The left half of a drone's tail cone, 100 a year, encloses a motor controller and fairs the tail's mounting and a fin that stands on the ground. With x aft from the fuselage joint and z up from the floor, the section shrinks from about 102 × 125 mm at x = 0 to 80 × 80 mm at x = 540, centred at z = 268; a toggle latch needs a recess at z = 271 reaching 52 mm aft, a tail with a V-shaped underside covers x = 265 to 528, down to about z = 312, and two screws enter a ring at x = 525. The rudder's hinge runs from x = 511, z = 36 to x = 472, z = 198, the controller lies from x = 408 to 492 and needs air from ahead of it, and inner frames take the 50 N standing load, in rain and at -15 to 50 °C.

Cone, pylon and fin are one skin, so no joint has to be faired. Polycarbonate is vacuum formed on a one-sided tool, routed, drilled and painted. The parting is the aircraft's middle plane, and 1.5° of draft lets the deep half come off.

The wall is 1.2 mm, drawn to about 1.14 mm over the fin. Pylon and fin grow out of the cone with 10 mm blends, because a sharp inner corner would thin the sheet. Both ends and the fin's foot are open for the inner frames.

The router cuts the latch recess, the tail's seat with a 0.5 mm gap, and the rudder's opening. Three slots of 29 × 5 mm, centred at x = 375, 387 and 399, let in air just ahead of the controller. They are raked and leave 5 mm of wall between them. Rain comes in with the air and could short the controller chosen so far, which isn't sealed, so the designer of the electrics is asked to fit the same unit as in the wings, potted to IP55. Until that is fitted, the drone must not fly in rain. It is rated for 80 A, and its current limit is to be set to the 65 A that this motor may draw. Its case measures 34 × 84 × 18 mm, which fills the controller's place from x = 408 to 492, so the slots suit it as they are. Two 2.4 mm holes take the ring's screws. The rim stops 0.09 mm from the middle plane, leaving a bond line to the right half.

CAD program (CadQuery, mm):

```python
"""Cone shell left.

Here x runs forward, and the fuselage joint is at x = -515: the brief's x is -515 less this x. y runs to the left, z up from the floor.
"""

import math
import cadquery as cq

HULL_WALL = 1.2
WING_WALL = 0.5
FIN_DRAW = 0.95  # what is left of a wall where it is drawn down over the fin
SEAM = 0.09  # from a parting to the rim of each half
DRAFT = 1.5
BLEND, BLUNT = 10, HULL_WALL + 0.9  # where pylon and fin grow out of the cone: radius of the blend; of their trailing edges
HULL = [  # x, half width, bottom, top
    (-1055, 40, 228, 308), (-980, 42, 222, 308), (-900, 43, 217, 308), (-750, 43, 216, 308), (-600, 46, 212, 320), (-450, 56, 199, 339),
    (-300, 74, 181, 359), (-150, 98, 170, 379), (0, 119, 166, 394), (150, 130, 163, 400), (300, 131, 162, 391), (420, 121, 169, 369),
    (520, 98, 187, 336), (590, 66, 208, 303), (635, 35, 224, 274), (660, 13, 233, 257)]
HULL_FULLNESS = 2.25
TAIL_END = HULL[0][0]
TAIL_JOINT = -515
VENT_X, VENT_PITCH, VENT_Z, VENT_LENGTH, VENT_WIDTH, VENT_RAKE = -902, 12, 267, 29, 5, 56
RING_SCREW_X = -1040
HALF_EDGE = WING_WALL + SEAM
LATCH_POCKET = (-29, 51, 26)
TAIL_ORIGIN, TAIL_DIHEDRAL = (-780, 0, 326), 10.4
TAIL_FRAME = cq.Plane(TAIL_ORIGIN, (1, 0, 0), (0, 0, 1)).rotated((TAIL_DIHEDRAL, 0, 0))
TAIL_CENTRE_ROW = (0, 0, -263, 0, 27)
TAIL_ROWS = [(52, -19, -266, 0, 26), (428, -155, -286, 0, 14)]
PYLON_GAP = 0.5
FIN_FRAME = cq.Plane.named("XZ")  # y up, z to the right
PYLON_ROWS = [(270, -669, -1046, 0, 50), (340, -809, -1035, 0, 40)]
FIN_ROWS = [(0, -1016, -1074, 0, 9), (18, -986, -1070, 0, 11), (52, -953, -1061, 0, 13), (107, -916, -1048, 0, 16), (148, -881, -1038, 0, 19),
            (183, -843, -1029, 0, 21), (212, -801, -1022, 0, 26), (245, -745, -1014, 0, 34)]
RUDDER = ((-1026, 36), (-987, 198))
FIN_SKID = 0.6
TAIL_LATCH_Z = 271


def steps(a, b, count):
    return [a + (b - a) * k / count for k in range(count + 1)]


def slope(rows, k):
    """The slopes of the curves at row k."""
    def rates(i):
        a, b = rows[i], rows[i + 1]
        return [(v - u) / (b[0] - a[0]) for u, v in zip(a[1:], b[1:])]
    return [2 * p * q / (p + q) if p * q > 0 else 0 for p, q in zip(rates(max(k - 1, 0)), rates(min(k, len(rows) - 2)))]


def through(rows, x):
    """The row at x, on curves that pass through the rows and never overshoot them."""
    k = min(max(sum(row[0] <= x for row in rows) - 1, 0), len(rows) - 2)
    h = rows[k + 1][0] - rows[k][0]
    t = (x - rows[k][0]) / h
    if not 0 <= t <= 1:
        return [a + t * (b - a) for a, b in zip(rows[k][1:], rows[k + 1][1:])]
    return [(1 - t) ** 2 * ((1 + 2 * t) * a + t * h * p) + t * t * ((3 - 2 * t) * b + (t - 1) * h * q)
            for a, b, p, q in zip(rows[k][1:], rows[k + 1][1:], slope(rows, k), slope(rows, k + 1))]


def evenly(rows, a, b, step):
    """Stations from a to b at even distances along the outline: a loft through uneven sections bulges."""
    fine = steps(a, b, 400)
    sizes = [through(rows, x) for x in fine]
    run, table = 0, [(0, fine[0])]
    for x, p, q in zip(fine[1:], sizes, sizes[1:]):
        run += math.hypot(fine[1] - fine[0], max(abs(v - u) for u, v in zip(p, q)))
        table.append((run, x))
    return [through(table, s)[0] for s in steps(0, run, max(round(run / step), 3))]


def lofted(*runs):
    """One solid through several runs of sections; each run begins where the last one ends."""
    skin = [face for run in runs for face in cq.Solid.makeLoft(run, len(run) == 2).Faces() if face.geomType() != "PLANE"]
    ends = [cq.Face.makeFromWires(wire) for wire in (runs[0][0], runs[-1][-1])]
    return cq.Solid.makeSolid(cq.Shell.makeShell([ends[0], *skin, ends[1]]))


def crossing(rising, low, high):
    """Where a function passes zero, from below at low to above at high."""
    for _ in range(22):
        middle = (low + high) / 2
        low, high = (middle, high) if rising(middle) < 0 else (low, middle)
    return low


def slab(plane, x0, x1, y0, y1, z0, z1, radius):
    """A block with its upright edges rounded."""
    outline = cq.Sketch().rect(x1 - x0, y1 - y0).vertices().fillet(radius)
    return cq.Workplane(plane).workplane(offset=z0).center((x0 + x1) / 2, (y0 + y1) / 2).placeSketch(outline).extrude(z1 - z0)


class Body:
    """A streamlined body along x: rows of half width, bottom and top; its halves part at y = 0."""

    def __init__(self, rows, fullness, step):
        self.rows, self.n, self.step = rows, fullness, step

    def _skin(self, x, angle):
        half, low, high = through(self.rows, x)
        reach = (abs(math.sin(angle)) ** self.n + abs(math.cos(angle)) ** self.n) ** (-1 / self.n)
        y = half * reach * math.sin(angle)
        return cq.Vector(x, y, (low + high) / 2 - ((high - low) / 2 - math.tan(math.radians(DRAFT)) * y) * reach * math.cos(angle))

    def point(self, x, angle, inset=0.0):
        """On the left flank, at an angle from the keel, so far under the skin."""
        around = self._skin(x, angle + 0.01) - self._skin(x, angle - 0.01)
        inward = cq.Vector(0, -around.z, around.y).normalized()
        taper = (self._skin(x + 1, angle) - self._skin(x - 1, angle)).dot(inward) / 2
        p = self._skin(x, angle) + inward * (inset * math.hypot(1, taper))
        return cq.Vector(x, p.y if 0.001 < angle < math.pi - 0.001 else 0, p.z)

    def seat(self, x, angle):
        """A place on the left flank, z out."""
        along, around = self._skin(x + 1, angle) - self._skin(x - 1, angle), self._skin(x, angle + 0.01) - self._skin(x, angle - 0.01)
        return cq.Plane(self._skin(x, angle), along, around.cross(along))

    def distance(self, point):
        """Of a point from the skin; negative inside."""
        def size(x, y, z):
            half, low, high = through(self.rows, x)
            return (abs(y / half) ** self.n + abs((z - (low + high) / 2) / ((high - low) / 2 - math.tan(math.radians(DRAFT)) * abs(y))) ** self.n) ** (1 / self.n)
        x, y, z = point.toTuple()
        here = size(x, y, z)
        return (here - 1) * 0.01 / math.hypot(size(x + 0.01, y, z) - here, size(x, y + 0.01, z) - here, size(x, y, z + 0.01) - here)

    def flank(self, x, inset=0.0, side=1, down=False):
        points = [self.point(x, a, inset) for a in steps(0, math.pi, 14)]
        lean = math.tan(math.radians(DRAFT))
        ways = [cq.Vector(0, side, lean) * (points[1] - points[0]).Length, cq.Vector(0, -side, lean) * (points[-1] - points[-2]).Length]
        points = [cq.Vector(p.x, side * max(p.y, 0), p.z) for p in points]
        if down:
            points, ways = points[::-1], [ways[1] * -1, ways[0] * -1]
        return cq.Edge.makeSpline(points, tangents=ways, parameters=list(range(15)), scale=False)

    def ring(self, x, inset=0.0):
        return cq.Wire.assembleEdges([self.flank(x, inset), self.flank(x, inset, -1, True)])

    def solid(self, x0, x1, inset=0.0):
        return cq.Solid.makeLoft([self.ring(x, inset) for x in evenly(self.rows, x0, x1, self.step)])


class Panel:
    """A lifting surface along y: rows of leading edge, trailing edge, rise and thickness; NACA four-digit sections."""

    def __init__(self, rows, step=14):
        self.rows, self.step = rows, step
        self.root, self.tip = rows[0][0], rows[-1][0]

    def _skin(self, y, u):
        nose, tail, rise, thick = through(self.rows, y)
        s, chord = u * u, nose - tail
        half = 5 * thick * (0.2969 * abs(u) - 0.126 * s - 0.3516 * s ** 2 + 0.2843 * s ** 3 - 0.1036 * s ** 4) + HALF_EDGE * s
        return cq.Vector(nose - chord * s, y, rise + math.copysign(1, u) * half)

    def point(self, y, u, inset=0.0, fade=2):
        """u runs from -1 at the trailing edge below, round the nose at 0, to 1 at the trailing edge above."""
        way = (self._skin(y, u + 1e-4) - self._skin(y, u - 1e-4)).normalized()
        sweep = through(self.rows, y + 0.5)[0] - through(self.rows, y - 0.5)[0]  # a swept nose keeps its wall; the allowance fades toward the flanks
        return self._skin(y, u) + cq.Vector(-way.z - (math.hypot(1, sweep) - 1) * max(way.z, 0) ** fade, 0, way.x) * inset

    def u_at(self, x, y):
        nose, tail = through(self.rows, y)[:2]
        return math.sqrt((nose - x) / (nose - tail))

    def height(self, x, y):
        """z of the upper skin."""
        return self._skin(y, self.u_at(x, y)).z

    def blended(self, frame, body, buried, end, inset=0.0):
        """The panel grown out of a body, from y = buried inside it to y = end, with a blend all round and a round trailing edge."""
        def point(y, u, depth):
            """Beyond 1, u stands for the middle of the round trailing edge."""
            last = self.u_at(through(self.rows, y)[1] + BLUNT, y)
            if abs(u) <= 1:
                return frame.toWorldCoords(self.point(y, u * last, depth - (BLUNT - HALF_EDGE) * u ** 12, 1))
            above, below = (self.point(y, side * last, depth - BLUNT + HALF_EDGE) for side in (1, -1))
            arm = (above - below) * 0.5
            return frame.toWorldCoords((above + below) * 0.5 + cq.Vector(-arm.z, 0, arm.x))

        us = [*steps(-1, 1, 32), 2]
        turns = [math.radians(a) for a in steps(12, 90, 5)]
        blend = [(BLEND - (BLEND + inset) * math.cos(a) - 0.8 * (1 - math.sin(a)), (BLEND + inset) * math.sin(a) - BLEND) for a in turns]  # off the body, under the panel

        def section(ys, depth):
            *flank, tail = (point(y, u, depth) for y, u in zip(ys, us))
            return cq.Wire.assembleEdges([cq.Edge.makeSpline(flank, parameters=list(range(len(flank)))),
                                          cq.Edge.makeThreePointArc(flank[-1], tail, flank[0])])

        levels = [[crossing(lambda y: body.distance(point(y, u, depth)) - off, buried, end) for u in us] for off, depth in blend]
        foot = sum(levels[-1]) / len(us)
        shares = [0, 1] if len(self.rows) == 2 else [(y - foot) / (end - foot) for y in evenly(self.rows, *sorted((foot, end)), self.step)]
        flare = [section(ys, depth) for ys, (_, depth) in zip(levels, blend)]
        free = [section([y + (end - y) * share for y in levels[-1]], inset) for share in sorted(shares)[1:]]
        return lofted([section([buried] * len(us), inset), flare[0]], flare, [flare[-1], *free])


hull = Body(HULL, HULL_FULLNESS, 22)
tail = Panel(TAIL_ROWS)
tail_centre = Panel([TAIL_CENTRE_ROW, TAIL_ROWS[0]])
fin, pylon = Panel(FIN_ROWS), Panel(PYLON_ROWS)


def under_tail():
    """From the side, what the tail takes off the pylon."""
    def edge(u):
        middle = cq.Vector(*TAIL_ORIGIN) + tail_centre.point(0, u, -PYLON_GAP)
        root = TAIL_FRAME.toWorldCoords(tail.point(tail.root, u, -PYLON_GAP))
        p = middle
        for _ in range(4):
            (nose, end), x = through(PYLON_ROWS, p.z)[:2], p.x + 5 * (1 + u) ** 8  # the wall is broad at the swept nose
            p = middle + (root - middle) * (max(pylon.height(x, p.z) - HULL_WALL, 0) / root.y if end < x < nose else 0)
        return p.x, p.z
    under = [edge(u) for u in steps(-1, -0.04, 24)]
    start, end = under[0], under[-1]
    return (
        cq.Workplane("XZ")
        .spline(under, parameters=list(range(len(under))))
        .lineTo(end[0] + 20, end[1] + 25)
        .lineTo(start[0] - 20, start[1] + 25)
        .lineTo(start[0] - 20, start[1])
        .close()
        .extrude(50, both=True)
    )


def cone_solid(inset=0.0):
    cone = hull.solid(TAIL_END + SEAM - inset, TAIL_JOINT - SEAM + inset, inset)
    return cq.Workplane(obj=cone.fuse(
        pylon.blended(FIN_FRAME, hull, pylon.root, pylon.tip - 2 + inset, inset),
        fin.blended(FIN_FRAME, hull, fin.tip, FIN_SKID - 3 * inset, FIN_DRAW * inset),
    )).clean()


# The left half as it is formed, with pylon and fin; the fin is the third foot.
left = cq.Workplane(origin=(-1200, SEAM, -100)).box(800, 200, 600, centered=False)
shell = cone_solid().cut(cone_solid(HULL_WALL)).intersect(left)

# cooling vents
for k in (-1, 0, 1):
    place = cq.Plane.named("XZ", (VENT_X + k * VENT_PITCH, 0, VENT_Z)).rotated((0, 0, VENT_RAKE))
    shell = shell.cut(slab(place, -VENT_LENGTH / 2, VENT_LENGTH / 2, -VENT_WIDTH / 2, VENT_WIDTH / 2, -200, 0, 2.2))

# latch seat
shell = shell.cut(slab(FIN_FRAME, TAIL_JOINT - LATCH_POCKET[1] - 1, TAIL_JOINT + 20,
                       TAIL_LATCH_Z - LATCH_POCKET[2] / 2, TAIL_LATCH_Z + LATCH_POCKET[2] / 2, -200, 0, 4))

# seat for the tail
shell = shell.cut(under_tail())

# rudder's cut-out; it goes 1 mm further forward than the edge of the fixed skin
(x0, z0), (x1, z1) = RUDDER
hinge = cq.Plane((x0, 0, z0), (z1 - z0, 0, x0 - x1), (0, -1, 0))  # x forward, y along the hinge
skin_edge = 0.55 * fin.height(x0, z0) + 0.5
shell = shell.cut(slab(hinge, -80, skin_edge + 1, 0, math.hypot(x1 - x0, z1 - z0), -40, 40, 2.2))

# ring screws, square to the skin
for angle in (45, 135):
    seat = hull.seat(RING_SCREW_X, math.radians(angle))
    shell = shell.cut(cq.Workplane(seat).workplane(offset=1.05).circle(2.4 / 2).extrude(-4))

result = shell
```
